The tail of each robot shoulder drive holds a brake, an encoder and a small circuit board, and needs a sealed cover that also carries the cable socket. Lengths are along the axis, from the face on which the cover seats.

The drive offers a Ø90 spigot, 6 mm long, an O-ring of 2 mm cord round it, and four M4 screws on a 103 mm circle; the seat is Ø114. The board's upper face is at 60 mm. Above it, each lead from the socket must lie once round, at up to 40 mm radius, so that the cover can be drawn off before anything is unplugged; allow 35 mm of height.

The socket has a Ø20 spigot, 6 mm long, with its own 2 mm O-ring, and a 38 mm square flange held by four M3 × 8 screws at ±15 mm. The flange is 3 mm thick. The socket's metal shell is earthed, and its leads carry the motor's 400 V.

It is hosed daily. We make 150 a year.

The shape follows from what must fit inside. The bore is 90.04 mm, which slides over the spigot and clears the board and the turns of lead. The cover is 111 mm long with a 10 mm end wall, so its ceiling is at 101 mm. That leaves 41 mm above the board for the leads.

The body is Ø95, a wall of 2.5 mm, since it carries only the socket and cable. At the mouth it widens to a flange of Ø114 × 10 mm for the four M4 screws. Recesses at the mouth and round the socket's hole hold the O-rings.

The end wall is thick for one reason: the M3 threads must be blind, or water would follow the screws. They are 6.5 mm deep with core holes of 8 mm, so 2 mm of metal stay below.

All of it is round, so I turn it from 6061 and drill the holes in a jig. Hard anodising protects it from near-neutral cleaning agents only, of about pH 5 to 8; caustic foam and strong acids dissolve the oxide and must be kept off it. The oxide also insulates, and a metal cover round 400 V leads must be earthed. So the M3 threads are masked and stay bare, and the screws join the cover to the socket's earthed shell. They lie outside the socket's O-ring, and wet aluminium corrodes against stainless screws, so they go in with thread lock, which keeps the water out. Drawn tight, the threads still touch metal to metal; with three screws in, the earth is measured from the fourth thread to the shell. The outer edge has a 5 mm radius and sheds water.

The part in OpenSCAD (millimetres):

```openscad
// Drive cap. Over the brake board it has room for a turn of each lead, so that it can be drawn right off before they are unplugged.
// z runs along the drive's axis toward the socket; the face on which the cap seats lies at z = 194.

$fn = 192;
eps = 0.01;

HOUSING_D = 114;
HOUSING_END = 188;
STATOR_D = 90;
CAP_END = 305;
SHIELD_FLANGE = 6;
CAP_FLANGE = 10;
CAP_D = 95;
CAP_FLOOR = 10;
SOCKET_THREAD = [3, 6.5];  // diameter, depth
SOCKET_HOLE = 20;
SOCKET_SCREWS = [for (u = [-1, 1], v = [-1, 1]) [u * 15, v * 15]];

function ring_of(count, circle, start = 0) =
    [for (k = [0 : count - 1]) let (a = start + 360 * k / count) circle / 2 * [cos(a), sin(a)]];

CAP_SCREWS = ring_of(4, 103, 45);
PITCH = 0.5;  // M3
CLEAR = 4.5;  // M4

mouth = HOUSING_END + SHIELD_FLANGE;
bore = STATOR_D / 2 + 0.02;
port = SOCKET_HOLE / 2;
ceiling = CAP_END - CAP_FLOOR;

function arc(centre, r, from, to, steps = 24) =
    [for (k = [0 : steps]) let (a = from + (to - from) * k / steps) centre + r * [cos(a), sin(a)]];

// Corners (radius, z)
module profile() {
    socket = [
        [port + 1.9, CAP_END], [port + 1.6, CAP_END - 0.3],
        [port + 1.6, CAP_END - 2.7],
        [port + 0.3, CAP_END - 2.7], [port, CAP_END - 3],
        [port, ceiling]
    ];
    polygon(concat(
        [
            [bore + 1.6, mouth + 0.3], [bore + 1.9, mouth],
            [HOUSING_D / 2 - 0.5, mouth], [HOUSING_D / 2, mouth + 0.5],
            [HOUSING_D / 2, mouth + CAP_FLANGE - 0.5], [HOUSING_D / 2 - 0.5, mouth + CAP_FLANGE],
            [CAP_D / 2, mouth + CAP_FLANGE]
        ],
        arc([CAP_D / 2 - 5, CAP_END - 5], 5, 0, 90),
        socket,
        arc([bore - 2, ceiling - 2], 2, 90, 0),
        [
            [bore, mouth + 3], [bore + 0.3, mouth + 2.7],
            [bore + 1.6, mouth + 2.7]
        ]
    ));
}

// Blind thread down from z = 0, with the core hole three pitches deeper.
module tapped(d, depth) {
    translate([0, 0, -depth])
        cylinder(d = d, h = depth + eps);
    translate([0, 0, -depth - 3 * PITCH])
        cylinder(d = d - PITCH, h = depth + 3 * PITCH + eps);
}

module cap() {
    difference() {
        rotate_extrude() profile();

        for (p = SOCKET_SCREWS)
            translate([p[0], p[1], CAP_END])
                tapped(SOCKET_THREAD[0], SOCKET_THREAD[1]);

        for (p = CAP_SCREWS)
            translate([p[0], p[1], mouth - eps])
                cylinder(d = CLEAR, h = CAP_FLANGE + 2 * eps);
    }
}

cap();
```
